Please design the long hollow shaft that carries the tilt drive through a robot's forearm. Zero is the rear face of its rear bearing, positive toward the wrist.

Ball bearings 25 × 37 × 7 sit at 0–7 and 490–497. Outside them, at −13 to 0 and 497 to 510, come two gears of 24.00 mm bore, each with a key 4 mm wide and 8 long. Lip seals for 28 mm run on it at 186–193 and 481–485. The tightest bore round it is 32 mm. A separate 13 mm shaft turns inside, with a 13 × 19 × 3 seal to be held in each end. That shaft carries gears of its own just beyond both ends, with their near faces at −17 and 514.

It goes in from the rear, through both 28 mm seals. Peak torque is 51 N m and reverses at every stop, so the gears must never work loose. Twist shows up as error at the tool: keep it under half a degree. The yearly need is 1,500.

Stiffness decides the section. The seals set 28 mm outside, and a 16 mm bore clears the inner shaft. At peak the tube twists by 51,000 × 497/(80,000 × 53,900) = 0.0059 rad, or 0.34°.

Precision tube of 42CrMo4 is turned at both ends, hardened where the seals run, and ground all along. Each end steps down to 25 mm for a bearing and 24.05 mm for a gear, which is shrunk on. That fit alone grips about 120 N m at a friction of 0.12. An 8 mm key could not take the reversing load by itself; it is there as a second safeguard. Its seat, 2.5 mm deep, leaves 1.5 mm of wall, so the bore stays at 16 mm there.

Just behind the front bearing the tube tapers from 28 to 26 mm over 3 mm, which opens the seals' lips on the way in. The last 5 mm of each end are bored 19 mm for the inner seals. Overall length is 529 mm.

CAD program (build123d, mm):

```python
"""Drive tube. z = 0 is its rear end, 16 mm behind the brief's zero; z points toward the wrist."""

import math
from collections import namedtuple
from build123d import *

Turned = namedtuple("Turned", "outside inside grooves threads start", defaults=((), (), (), 0))
Hole = namedtuple("Hole", "place d depth kind above pitch drilled", defaults=("drill", 0, 0, 0))
Seat = namedtuple("Seat", "place d depth cored fit above", defaults=(0, True, 0))
Pad = namedtuple("Pad", "place length width radius stock hollow", defaults=(4, 0))
Groove = namedtuple("Groove", "place d width bore")
Mouth = namedtuple("Mouth", "place d")
Funnel = namedtuple("Funnel", "place d")
Slot = namedtuple("Slot", "place d depth")  # for a dowel; it is longer along x
Keyseat = namedtuple("Keyseat", "place length width depth")
Key = namedtuple("Key", "shaft start width length run_out", defaults=(0,))  # run_out: how much further its seat is milled
DRAFT = 1.5
BREAK = 0.5
LEAD_IN = 0.6
RING_LEAD_IN = 1.2
PITCH = {3: 0.5, 4: 0.7, 5: 0.8, 6: 1, 8: 1.25, 10: 1.5, 12: 1.75, 16: 2}
BEARING_SEAT = {10: 10.005, 15: 15.005, 25: 25.005, 35: 35.02, 55: 55.03}  # ISO 286: k5 up to 25, m6 for the large roller bearings
HUB_SEAT = {10: 10.025, 14: 14.025, 17: 17.03, 24: 24.05, 50: 50.03}  # gears are shrunk on these, so that their keys never hammer
SPANNER_PLAY = 0.04
KEYS = {3: (3, 1.8, 1.4), 4: (4, 2.5, 1.8), 5: (5, 3, 2.3), 6: (6, 3.5, 2.8), 14: (9, 5.5, 3.8)}  # DIN 6885 by width: height, depth in the shaft, depth in the hub
FUNNEL_ANGLE, FUNNEL_LENGTH = 15, 2.5  # ISO 3601-2 lead-in for an O-ring; not used on this tube
SLOT_FREE = 0.5  # the second dowel of a wide pair stands in a slot, which is free by so much toward the first and away from it
DRIVE_TUBE = Turned([(23.8, 3), (HUB_SEAT[24], 16), (BEARING_SEAT[25], 23), (28, 503), (28, 26, 506), (BEARING_SEAT[25], 513), (HUB_SEAT[24], 526), (23.8, 529)], [(19, 5), (16, 524), (19, 529)])
TUBE_KEYS = [Key(24, z, 4, 8) for z in (7.5, 513.5)]
SHAFT_KEYS = [Key(10, z, 3, 10) for z in (9, 552)]


def facing(origin, z, x=None):
    """A place whose z points along z."""
    return Plane(origin, x or ((0, 1, 0) if abs(z[0]) > 0.9 else (1, 0, 0)), z).location


def polar(radius, angle):
    return radius * math.cos(math.radians(angle)), radius * math.sin(math.radians(angle))


def ring(diameter, count, first=0):
    return [polar(diameter / 2, first + 360 * k / count) for k in range(count)]


def up(z):
    return Pos(0, 0, z)


FLIP = Rot(180, 0, 0)


def hull(circles):
    """The outline stretched round circles (x, y, radius), which are given anticlockwise."""
    normals = []
    for (x0, y0, r0), (x1, y1, r1) in zip(circles, circles[1:] + circles[:1]):
        normals.append(math.degrees(math.atan2(y1 - y0, x1 - x0) - math.acos((r0 - r1) / math.hypot(x1 - x0, y1 - y0))))
    on = lambda circle, angle: Vector(circle[:2]) + Vector(polar(circle[2], angle))
    with BuildSketch() as outline:
        with BuildLine():
            for k, circle in enumerate(circles):
                a, b = normals[k - 1], normals[k]
                ThreePointArc(on(circle, a), on(circle, a + (b - a) % 360 / 2), on(circle, b))
                Line(on(circle, b), on(circles[(k + 1) % len(circles)], b))
        make_face()
    return outline.sketch


def shape(corners):
    """A polygon; a corner (x, y, radius) is rounded."""
    with BuildSketch() as outline:
        Polygon(*[c[:2] for c in corners], align=None)
        for x, y, radius in (c for c in corners if len(c) == 3):
            fillet(outline.vertices().sort_by_distance((x, y, 0))[0], radius)
    return outline.sketch


def oblong(length, width, radius, x=0, y=0):
    with BuildSketch() as outline, Locations((x, y)):
        if length == width == 2 * radius:
            Circle(radius)
        else:
            RectangleRounded(length, width, radius)
    return outline.sketch


def spun(corners):
    """A solid of revolution about z from its half section (radius, z)."""
    with BuildPart() as solid:
        revolve(Plane.XZ * shape(corners), Axis.Z)
    return solid.part


def drum(diameter, z0, z1):
    return Solid.make_cylinder(diameter / 2, z1 - z0, Plane.XY.offset(z0))


def prism(outline, z0, z1):
    return Solid.extrude(up(z0) * outline.face(), (0, 0, z1 - z0))


def slab(outline, above, below=0, edge=0, draft=DRAFT):
    """An outline drawn both ways from the parting with draft, its end edges rounded."""
    with BuildPart() as solid:
        for way, amount in ((1, above), (-1, below)):
            if amount:
                with BuildPart(mode=Mode.PRIVATE) as half:
                    extrude(outline, amount, dir=(0, 0, 1), taper=draft)
                    if edge:
                        fillet(half.edges().group_by(Axis.Z)[-1], min(edge, amount - 2))
                add(half.part if way > 0 else half.part.mirror(Plane.XY))
    return solid.part


def tap_drill(hole):
    """Diameter and depth of the hole under a thread."""
    pitch = hole.pitch or PITCH[hole.d]
    return round(hole.d - pitch + 0.01, 1), hole.drilled or hole.depth + 3 * pitch


def cutter(feature):
    """What one machined feature takes away."""
    f, point = feature, math.tan(math.radians(20)) / 2
    if isinstance(f, Pad):
        return f.place * prism(oblong(f.length, f.width, f.radius), 0, f.stock)
    if isinstance(f, Keyseat):
        return f.place * prism(hull([(way * (f.length - f.width) / 2, 0, f.width / 2) for way in (-1, 1)]), -f.depth, 1)
    if isinstance(f, Groove):
        return f.place * drum(f.d, -f.width, 0)
    r = f.d / 2
    if isinstance(f, Mouth):
        return f.place * spun([(0, 0), (r + RING_LEAD_IN, 0), (r, -RING_LEAD_IN), (0, -RING_LEAD_IN)])
    if isinstance(f, Funnel):
        return f.place * spun([(0, 0), (r + FUNNEL_LENGTH * math.tan(math.radians(FUNNEL_ANGLE)), 0), (r, -FUNNEL_LENGTH), (0, -FUNNEL_LENGTH)])
    if isinstance(f, Slot):
        outline = lambda radius: hull([(way * SLOT_FREE, 0, radius) for way in (-1, 1)])
        return f.place * (prism(outline(r), -f.depth, 0) + FLIP * slab(outline(r + LEAD_IN), LEAD_IN, draft=45))
    led = isinstance(f, Seat) and f.fit or isinstance(f, Hole) and f.kind == "ream"
    mouth = [(0, f.above), (r + LEAD_IN, 0), (r, -LEAD_IN)] if led and not f.above else [(0, f.above), (r, f.above)]
    if isinstance(f, Seat) or f.kind == "flat":
        floor = [(0, -f.depth)]
    elif f.kind == "sink":
        return f.place * spun([(0, 0), (r, 0), (0, -r)])
    elif f.kind == "drill":
        floor = [(0, -f.depth - f.d * point)]
    else:
        core, deep = tap_drill(f) if f.kind == "tap" else (f.d - 0.2, f.depth + 1.5)
        floor = [(core / 2, -f.depth), (core / 2, -deep), (0, -deep - core * point * (core <= 25))]
    return f.place * spun([*mouth, (r, -f.depth), *floor])


def machine(features):
    add([cutter(f) for f in features], mode=Mode.SUBTRACT)


def keyseat(key):
    long = key.length + key.run_out
    return Keyseat(facing((key.shaft / 2, 0, key.start + long / 2), (1, 0, 0), (0, 0, 1)), long, key.width, KEYS[key.width][1])


def contour(steps, start, way, grooves=(), sharp=()):
    """Corners (radius, z) along an outside (way 1) or an inside (way -1), square edges broken."""
    corners, z = [], start
    for step in steps:
        corners += [(step[0] / 2, z), (step[-2] / 2, step[-1])]
        z = step[-1]
    for d, z0, z1 in grooves:
        before, after = [c for c in corners if c[1] < z0], [c for c in corners if c[1] > z1]
        left, right = next((c[0] for c in corners if c[1] == z0), before[-1][0]), next((c[0] for c in corners[::-1] if c[1] == z1), after[0][0])
        corners = [*before, (left, z0), (d / 2, z0), (d / 2, z1), (right, z1), *after]
    corners = [c for k, c in enumerate(corners) if k == 0 or c != corners[k - 1]]
    sharp = [*sharp, *(z for _, *ends in grooves for z in ends)]
    path, broken = [(corners[0][0] - 9 * way, start), *corners, (corners[-1][0] - 9 * way, z)], []
    for (r0, z0), (r, z), (r1, z1) in zip(path, path[1:], path[2:]):
        if z not in sharp and z0 == z and r1 == r and (r - r0) * way > 0:
            edge = min(BREAK, abs(r - r0), (z1 - z) / 3)
            broken += [(r - way * edge, z), (r, z + edge)]
        elif z not in sharp and z1 == z and r0 == r and (r - r1) * way > 0:
            edge = min(BREAK, abs(r - r1), (z - z0) / 3)
            broken += [(r, z - edge), (r - way * edge, z)]
        else:
            broken.append((r, z))
    return [c for k, c in enumerate(broken) if k == 0 or math.dist(c, broken[k - 1]) > 1e-6]


def turned(sizes):
    outside = contour(sizes.outside, sizes.start, 1, sizes.grooves)
    inside = contour(sizes.inside, sizes.start, -1) if sizes.inside else []
    if not inside or inside[-1][1] < outside[-1][1]:
        floor = inside[-1][1] if inside else sizes.start
        inside = [*inside[:-2], *((r, floor) for r, _ in inside[-2:-1]), (0, floor), (0, outside[-1][1])]
    return spun(outside + inside[::-1])


def hex_flats(across_flats, z0, z1):
    """What is milled off a shaft to leave a hexagon."""
    return prism(hexagon(2 * across_flats) - hexagon(across_flats - SPANNER_PLAY), z0, z1)


DRIVE_TUBE_CUTS, DRIVE_SHAFT_CUTS = ([keyseat(key) for key in keys] for keys in (TUBE_KEYS, SHAFT_KEYS))


def hexagon(across_flats):
    return shape(ring(across_flats / math.cos(math.radians(30)), 6))


sizes = DRIVE_TUBE
cuts = DRIVE_TUBE_CUTS
flats = ()
others = ()

with BuildPart() as piece:
    add(turned(sizes))
    if cuts:
        machine(cuts)
    if flats or others:
        add([*(hex_flats(*f) for f in flats), *others], mode=Mode.SUBTRACT)

result = piece.part
```
